A wheel drive's reducer is bolted to a steel bulkhead, 15 mm thick and 12 mm in the reducer's seat. This part closes its output end and carries the drive. Datum: output axis at the bulkhead, z toward the wheel; the layshaft's axis is at x = 100.

- Bulkhead: the case sits in a milled seat, 3 mm deep and 234 high (y = ±117), with its face at z = 0; 80 mm bore; M12 screws at (±64, ±76); one 10 mm dowel at (0, 70).
- Output bearing 85 x 19, z = -24 to -5, loaded with 10.5 kN at peak. Layshaft bearing 62 x 16, z = -24 to -8. Both outer rings slide.
- Shaft seal 45 x 62 x 8, outer face at z = 10.
- Gears inside, between z = -66 and -26: tip radii 81.3 on the output, 23.8 on the layshaft.
- Next plate at z = -68: eight M8 screws, 100 from the output axis at 90, 160, 200, 270° and 93 from the layshaft at ±25, ±80°; 8 mm dowels at x = -100 and 193.
- It passes a window 244 high.
- Output torque 1,550 N m; oil inside, dust outside.
- 4 a year.

Four pieces don't repay a casting pattern, so the case is milled from 6061-T6 plate. Both bearing seats are bored from the open side in one set-up, which keeps the axes parallel and 100 apart. They are 0.016 over size, so the rings slide.

The cavity has a radius of 86 round the large gear and 36 round the pinion. The outside is 114 and 103. That leaves a 28 mm wall at the output, where the M12 threads fit without breaking into the oil. They are 26 deep. Each screw sees 1,550 / (4 x 0.099) = 3.9 kN of shear, which clamping friction can hold.

The floor is 24 thick and leaves 5 mm behind the output bearing. A 10 mm spigot centres the case in the bulkhead and houses the seal.

The M8 heads sink 20 mm, so they stay below the mounting face. Both 8 mm dowels are tight here. Flutes 5 mm deep on the side away from the layshaft leave ribs for cooling.

The model, in CadQuery:

```python
"""Output case."""

import math
import cadquery as cq

LEAD_IN = 0.5
SLIP = 0.03
SEAT_SLIDE = 0.016
PITCH = {3: 0.5, 4: 0.7, 5: 0.8, 6: 1, 8: 1.25, 10: 1.5, 12: 1.75, 16: 2}
CLEAR = {3: 3.4, 4: 4.5, 5: 5.5, 6: 6.6, 8: 9, 10: 11, 12: 13.5, 16: 16.5}
FAST_M = 2
FAST_TEETH = (22, 78)
CENTRES = FAST_M * sum(FAST_TEETH) / 2
CASE_R, LOBE_R, SPIGOT_D, SPIGOT_H, FLUTE_D, FLUTE_DEPTH = 114, 103, 80, 10, 32, 5
OUTER_FLOOR = -24
WEB_TOP = -68
MOUNT_SCREWS = (128, 152)
MOUNT_DOWEL, MOUNT_DOWEL_DEPTH, MOUNT_DOWEL_R = (10, 20), 13, 70
CASE_DOWEL, CASE_DOWEL_DEPTH = (8, 40), 10
OUTPUT_BEARING = (45, 85, 19)
LAY_BEARING = (30, 62, 16)
OUTPUT_SEAL = (45, 62, 8)
HOUSING_RIBS = 8


def polar(r, angles, x=0):
    return [(x + r * math.cos(math.radians(a)), r * math.sin(math.radians(a))) for a in angles]


def hull(r0, r1, z=0):
    """The outline drawn tight round a circle on the output axis and one on the lay axis."""
    a = math.acos((r0 - r1) / CENTRES)
    c, s = math.cos(a), math.sin(a)
    return (
        cq.Workplane("XY", origin=(0, 0, z))
        .moveTo(r0 * c, r0 * s)
        .threePointArc((-r0, 0), (r0 * c, -r0 * s))
        .lineTo(CENTRES + r1 * c, -r1 * s)
        .threePointArc((CENTRES + r1, 0), (CENTRES + r1 * c, r1 * s))
        .close()
    )


def seat(d, relief, mouth, shoulder, end):
    """The tool for a seat with a chamfered mouth, and the smaller bore beyond its shoulder."""
    lead = math.copysign(LEAD_IN, shoulder - mouth)
    return (
        cq.Workplane("XZ")
        .polyline([
            (0, mouth),
            (d / 2 + LEAD_IN, mouth),
            (d / 2, mouth + lead),
            (d / 2, shoulder),
            (relief / 2, shoulder),
            (relief / 2, end),
            (0, end),
        ])
        .close()
        .revolve(360, (0, 0, 0), (0, 1, 0))
    )


CASE_SCREWS = polar(CASE_R - 14, (90, 160, 200, 270)) + polar(LOBE_R - 10, (-80, -25, 25, 80), CENTRES)
CASE_DOWELS = [(14 - CASE_R, 0), (CENTRES + LOBE_R - 10, 0)]

# Flutes between the screws leave cooling ribs on the side that faces out.
flutes = (
    cq.Workplane("XY")
    .pushPoints(polar(CASE_R - FLUTE_DEPTH + FLUTE_D / 2, [90 + (k + 0.5) * 180 / HOUSING_RIBS for k in range(HOUSING_RIBS)]))
    .circle(FLUTE_D / 2)
    .extrude(WEB_TOP)
)
spigot = cq.Workplane("XY").circle((SPIGOT_D - SLIP) / 2).extrude(SPIGOT_H).faces(">Z").edges().chamfer(1)

part = (
    hull(CASE_R, LOBE_R)
    .extrude(WEB_TOP)
    .cut(flutes)
    .union(spigot)
    .cut(hull(86, 36, WEB_TOP).extrude(OUTER_FLOOR - WEB_TOP))
)

for (_, outside, width), x in ((OUTPUT_BEARING, 0), (LAY_BEARING, CENTRES)):
    tool = seat(outside + SEAT_SLIDE, outside - 10, OUTER_FLOOR, OUTER_FLOOR + width, OUTER_FLOOR + width + 1)
    part = part.cut(tool.translate((x, 0, 0)))
part = part.cut(seat(OUTPUT_SEAL[1], OUTPUT_SEAL[1] - 8, SPIGOT_H, SPIGOT_H - OUTPUT_SEAL[2], OUTER_FLOOR))

part = (
    part.copyWorkplane(cq.Workplane("XY"))
    .pushPoints(CASE_SCREWS)
    .cboreHole(CLEAR[8], 15, 20)
    .copyWorkplane(cq.Workplane("XY", origin=(0, 0, WEB_TOP)))
    .pushPoints(CASE_DOWELS)
    .circle(CASE_DOWEL[0] / 2)
    .cutBlind(CASE_DOWEL_DEPTH)
)

# Blind tapped holes: the thread, and the tap drill two pitches deeper.
part = (
    part.copyWorkplane(cq.Workplane("XY"))
    .rarray(*MOUNT_SCREWS, 2, 2)
    .hole(12, 26)
    .copyWorkplane(cq.Workplane("XY"))
    .rarray(*MOUNT_SCREWS, 2, 2)
    .hole(round(12 - PITCH[12] + 0.01, 1), 26 + 2 * PITCH[12])
    .copyWorkplane(cq.Workplane("XY"))
    .pushPoints([(0, MOUNT_DOWEL_R)])
    .hole(MOUNT_DOWEL[0], MOUNT_DOWEL_DEPTH)
)

result = part
```
